Two battery packs ride on top of a spraying drone's tank and are changed after each flight, from the tail. Design what holds them. Each pack is 77 × 193 × 66 mm and 1.9 kg; they lie side by side, 2 mm apart, on 2 mm foam, with 2 mm foam at their ends too. From the packs' common centre, y forward, the tank offers M5 threads at (±98, −71) and (±98, 65), in bosses that stand 3 mm proud of its top. Two 20 mm straps go round both packs at y = −45 and 43. A 36 × 56 mm control module stands at (108, −29), with M3 threads 20 mm fore and aft of its centre. Above the seated packs there is about 20 mm of free height. Landings reach 3 g. Yearly volume is 300.

The straps hold the packs down, but in a hard stop they could slide fore and aft. So the tray turns up at both ends. I laser-cut it from 1.5 mm 5052-H32, which bends to a 1.5 mm inside radius without cracking, then anodise it.

The lips are 150 mm wide and stand 99 mm from the centre: half a pack, the foam and 0.5 mm of play. They are 10 mm high, and 6.5 mm of that overlaps the packs. A pack therefore needs to rise only about 7 mm to come out, well within the free height.

The plate is 256 × 186 mm, wide enough for the tank's screws and the module beside the packs. Slots of 26 × 4 mm at the packs' flanks let the straps stay threaded. Rows of slots under the packs and a window at each side take out mass.

The part in build123d (millimetres):

```python
"""Battery tray. The packs slide in over the tail's lip, and drop between it and the nose's.

The origin lies on the tray's underside, 17 mm ahead of the packs' common centre.
"""

from build123d import *

CLEAR = {3: 3.4, 4: 4.5, 5: 5.5, 6: 6.6}
SHEET_T = 1.5
TRAY, TRAY_Y, TRAY_BOSSES = (256, 186), -17, [(i * 98, y) for i in (1, -1) for y in (-88, 48)]
PACK, PACK_GAP, PAD_T, BAND_W, BAND_T, BAND_YS = (77, 193, 66), 2, 2, 20, 1.2, (-62, 26)
LIP_W = 150
LIP_H = 10
LIP_R = 1.5
LIP_PLAY = 0.5
LIP_ROOT = PACK[1] / 2 + LIP_PLAY + PAD_T - LIP_R
SPRAY_AT = (108, -46)
PACKS_W = 2 * PACK[0] + PACK_GAP
SPRAY_SPOTS = [(SPRAY_AT[0], SPRAY_AT[1] + j * 20) for j in (1, -1)]


def tray_plate(lip=0.0):
    """With the lips' length in the flat: the blank."""
    with BuildPart() as part:
        with BuildSketch():
            with Locations((0, TRAY_Y)):
                RectangleRounded(*TRAY, 16)
                Rectangle(LIP_W, 2 * (LIP_ROOT + lip))
                with GridLocations(PACK[0] + PACK_GAP, 24, 2, 7):
                    SlotOverall(PACK[0] - 20, 17, mode=Mode.SUBTRACT)
            with Locations(*[(i * (PACKS_W + BAND_T) / 2, y) for i in (1, -1) for y in BAND_YS]):
                SlotOverall(BAND_W + 6, 4, rotation=90, mode=Mode.SUBTRACT)
            with Locations((-SPRAY_AT[0] + 4, -18)):
                RectangleRounded(28, 104, 8, mode=Mode.SUBTRACT)
            with Locations((SPRAY_AT[0] - 4, 12)):
                RectangleRounded(28, 44, 8, mode=Mode.SUBTRACT)
            with Locations(*TRAY_BOSSES):
                Circle(CLEAR[5] / 2, mode=Mode.SUBTRACT)
            with Locations(*SPRAY_SPOTS):
                Circle(CLEAR[3] / 2, mode=Mode.SUBTRACT)
        extrude(amount=SHEET_T)
    return part.part


def lip_section():
    with BuildSketch(Plane.YZ) as outline:
        with Locations((LIP_ROOT, SHEET_T + LIP_R)):
            Circle(LIP_R + SHEET_T)
            Circle(LIP_R, mode=Mode.SUBTRACT)
            Rectangle(LIP_H, LIP_H, align=(Align.MIN, Align.MAX), mode=Mode.INTERSECT)
            with Locations((LIP_R, 0)):
                Rectangle(SHEET_T, LIP_H - LIP_R - SHEET_T, align=Align.MIN)
    return outline.sketch


with BuildPart() as part:
    add(tray_plate())
    for turn in (0, 180):
        extrude(Pos(0, TRAY_Y) * Rot(0, 0, turn) * lip_section(), amount=LIP_W / 2, both=True)

result = part.part
```
